The pod of a hanging camera turret has three lengths. This is the middle one: it hangs between two tilt joints and carries everything inside. Datum: the tilt axis on the pod's centre line, x toward the tail, z up.

- Tilt joints: at y = ±217, a ring with a 153 mm body and a 189.9 mm rim, 3 mm thick. Each side carries 640 N; one also takes 1.3 kN along the axis and passes 119 N m.
- End shells: ovals 420 x 389 mm, ending at x = -129 and 113, each pressed on a seal squeezed to 4 mm.
- Latches: four per end at 55, 125, 235 and 305 degrees from +y toward +z, on flats 205.5 mm from the centre line, with M3 screws 41 and 51 mm from the band's edge.
- Inside: cross rails at x = -98 and 82, faces at z = ±183; the lower two have M5 threads for the wall's screws at y = ±12.
- Lock socket: 12 mm, at x = -3, z = -113, side y = -217.
- Room between the yoke's legs: 446 mm.
- 110 W must pass out. Rain and sun.
- 30 a year.

Heat has to leave through this wall, so it is aluminium. At 30 a year a hollow oval with flat cheeks is best sand-cast in A356, lying on one cheek round one core. Only the mouths and joint seats are milled.

The wall is 5 mm. Round each tilt joint it grows to 9, since the 3 mm recess for the ring's rim must leave 6 mm of thread for M4. Eight screws on a radius of 82 share 119 N m as 180 N each.

Each mouth is a 3 mm lip, 9 deep, that surrounds the shell's edge. Behind it a rib, 12 deep from the outside and 5 wide, gives the seal its ledge and stiffens the open end. Behind the latches, bosses reach 10 mm under the flats, so the 7 mm screw holes stay blind and keep water out. The lower rails are held by countersunk M5 screws from below. Their four holes do go through the wall, and the threads run on through the rails. The rails are bonded over the holes, but rain would still creep in along the threads, so the screws are set in thread sealant; one that has been taken out is sealed afresh.

The part in build123d (millimetres):

```python
"""Band."""

import functools
import math
from build123d import *

PITCH = {3: 0.5, 4: 0.7, 5: 0.8, 8: 1.25}
CLEAR = {3: 3.4, 4: 4.5, 5: 5.5, 8: 9}
BAND_WALL = 5
BAND_ROWS = [(-134, 214, 198.5), (-8, 215.5, 200), (118, 214, 198.5)]  # x, half width, half height
BAND_FRONT, BAND_MID, BAND_BACK = (row[0] for row in BAND_ROWS)
BAND_FLAT, CHEEK_R, CHEEK_LENGTH, CHEEK_END = 217, 125, 130, 66
CHEEK_SLOPE = [(0, 0), (10, 3), (26, 8), (46, 16), (86, 32)]  # depth under the flat, growth of the outline
MOUTH_DEPTH = 9
MOUTH_WALL = 3
RIB_HEIGHT = 12
RIB_WIDTH = 5
BAND_BORE, BAND_SEAT_R, BAND_SEAT, BAND_PAD_R, BAND_PAD, BAND_BOLTS = 77, 95, 3, 99, 9, 82  # the milled seat of a tilt joint's ring, and the thick wall under it
LATCH_ANGLES = (55, 125, 235, 305)
LATCH_PAD = 205.5
LATCH_SCREWS = (41, 51)
LATCH_BOSS = (24, 12, 10)
LOCK_X = -3
LOCK_Z = -113
LOCK_SOCKET_D = 12
LOCK_SOCKET_LENGTH = 13
RAIL_X = (-98, 82)
RAIL_BOLTS = 12
RAIL_HEAD_Z = 198.6
MAX = (Align.CENTER, Align.CENTER, Align.MAX)
FLIP = Rot(180, 0, 0)


def polar(radius, angle):
    return radius * math.cos(math.radians(angle)), radius * math.sin(math.radians(angle))


def ring(radius, angles, z=0, turn=Location()):
    """Places on a circle about Z; a number for angles spaces so many evenly, half a step from +X."""
    if isinstance(angles, int):
        angles = [(k + 0.5) * 360 / angles for k in range(angles)]
    return [Rot(0, 0, a) * Pos(radius, 0, z) * turn for a in angles]


def corners(points):
    """The outline through points (r, z) or (r, z, chamfer)."""
    out = []
    for k, (r, z, *chamfer_size) in enumerate(points):
        for other in (points[k - 1], points[(k + 1) % len(points)]) if chamfer_size else ():
            part = chamfer_size[0] / math.dist((r, z), other[:2])
            out.append((r + (other[0] - r) * part, z + (other[1] - z) * part))
        out += [] if chamfer_size else [(r, z)]
    return out


def half_section(points):
    """The face that a turned piece is revolved from."""
    return Face(Wire.make_polygon([(r, 0, z) for r, z in corners(points)]))


def rod(plane, radius, start, end):
    return Solid.make_cylinder(radius, end - start, plane.offset(start))


class Drilled(BasePartObject):
    """A hole that goes down from its place, through steps (diameter, depth)."""

    def __init__(self, *steps, above=0):
        points, top = [(0, above)], above
        for d, depth in steps:
            points, top = points + [(d / 2, top), (d / 2, -depth)], -depth
        super().__init__(Solid.revolve(half_section(points + [(0, top)]), 360, Axis.Z), mode=Mode.SUBTRACT)


class Tapped(Drilled):
    """A blind thread, with its tap drill three pitches deeper."""

    def __init__(self, d, depth):
        super().__init__((d, depth), (d - PITCH[d], depth + 3 * PITCH[d]))


class Countersunk(BasePartObject):
    """A clearance hole for an ISO 10642 head."""

    def __init__(self, d, depth, above=0):
        r, head = CLEAR[d] / 2, 1.12 * d
        super().__init__(Solid.revolve(half_section([(0, above), (head + above, above), (r, r - head), (r, -depth), (0, -depth)]), 360, Axis.Z), mode=Mode.SUBTRACT)


def across(side, y, x=0, z=0):
    return Plane((x, side * y, z), x_dir=(0, 0, side), z_dir=(0, side, 0))


def oval(x, half_width, half_height):
    return Wire.make_ellipse(half_width + 0.001, half_height, Plane((x, 0, 0), x_dir=(0, 1, 0), z_dir=(1, 0, 0)))


def oval_plug(start, end, inset):
    _, half_width, half_height = BAND_ROWS[0]
    return Solid.extrude(Face(oval(start, half_width - inset, half_height - inset)), (end - start, 0, 0))


def cheek_outline(y, grow):
    """The flat round a tilt hub: a circle drawn out to both seams."""
    r, length, end = CHEEK_R + grow, CHEEK_LENGTH + grow, CHEEK_END + grow / 2
    tx, tz = polar(r, math.degrees(math.atan2(end, length) + math.acos(r / math.hypot(end, length))))
    edges = []
    for s in (1, -1):
        edges += Wire.make_polygon([(s * x, y, s * z) for x, z in ((tx, tz), (length, end), (length, -end), (tx, -tz))], close=False).edges()
        edges.append(Edge.make_three_point_arc((s * tx, y, -s * tz), (0, y, -s * r), (-s * tx, y, -s * tz)))
    return Wire(edges)


def latch_place(end, angle):
    """On a latch pad at a seam, x toward the band's middle; end is -1 in front and 1 behind."""
    (_, w, h), (c, s) = BAND_ROWS[0], polar(1, angle)
    touch = Vector(BAND_FRONT if end < 0 else BAND_BACK, w * w * c / math.hypot(w * c, h * s), h * h * s / math.hypot(w * c, h * s))
    normal = Vector(0, c, s)
    return Plane(touch + normal * (LATCH_PAD - touch.dot(normal)), x_dir=(-end, 0, 0), z_dir=normal).location


@functools.cache
def band_body(wall=0):
    with BuildPart() as band:
        add(Solid.make_loft([oval(x, w - wall, h - wall) for x, w, h in BAND_ROWS]))
        for side in (-1, 1):
            add(Solid.make_loft([cheek_outline(side * (BAND_FLAT - wall - depth), grow - wall) for depth, grow in CHEEK_SLOPE]))
        with Locations((BAND_MID, 0, 0)):
            Box(BAND_BACK - BAND_FRONT - (2 * (MOUTH_DEPTH + RIB_WIDTH) if wall else 0), 500, 500, mode=Mode.INTERSECT)
        if wall:
            add([rod(across(side, BAND_FLAT), BAND_PAD_R, -BAND_PAD, 0) for side in (-1, 1)], mode=Mode.SUBTRACT)
        for place in (latch_place(end, angle) for end in (-1, 1) for angle in LATCH_ANGLES):
            if wall:
                with Locations(place * Pos(sum(LATCH_SCREWS) / 2, 0, 0)):
                    Box(*LATCH_BOSS, align=MAX, mode=Mode.SUBTRACT)
            else:
                add(Solid.make_loft([place * Pos(x, 0, z) * Wire.make_rect(length, width) for x, z, length, width in ((36, 0, 64, 22), (40, -4.5, 78, 40))], True))
    return band.part


def band_openings(out=1, stock=0):
    depth, lip = MOUTH_DEPTH - stock, MOUTH_WALL + stock
    return [oval_plug(BAND_FRONT - out, BAND_FRONT + depth, lip), oval_plug(BAND_BACK - depth, BAND_BACK + out, lip),
            oval_plug(BAND_FRONT, BAND_BACK, RIB_HEIGHT), *(rod(across(side, BAND_FLAT), BAND_BORE - stock, -20, out) for side in (-1, 1))]


def rail_bolts():
    """Under the band, where the screws of the lower rails go in, set in thread sealant against rain."""
    return [Pos(x, y, -RAIL_HEAD_Z) * FLIP for x in RAIL_X for y in (-RAIL_BOLTS, RAIL_BOLTS)]


with BuildPart() as band:
    add(band_body())
    add(band_body(BAND_WALL), mode=Mode.SUBTRACT)
    for opening in band_openings():
        add(opening, mode=Mode.SUBTRACT)
    with Locations(*(latch_place(end, angle) * Pos(x, 0, 0) for end in (-1, 1) for angle in LATCH_ANGLES for x in LATCH_SCREWS)):
        Tapped(3, 5.5)
    for side in (-1, 1):
        add(rod(across(side, BAND_FLAT), BAND_SEAT_R, -BAND_SEAT, 1), mode=Mode.SUBTRACT)
        with Locations(across(side, BAND_FLAT - BAND_SEAT)), Locations(*ring(BAND_BOLTS, 8)):
            Drilled((4, BAND_PAD - BAND_SEAT))
    with Locations(*rail_bolts()):
        Countersunk(5, BAND_WALL + 2, above=2)
    with Locations(across(-1, BAND_FLAT, LOCK_X, LOCK_Z)):
        Drilled((LOCK_SOCKET_D, LOCK_SOCKET_LENGTH + 1))

result = band.part
```
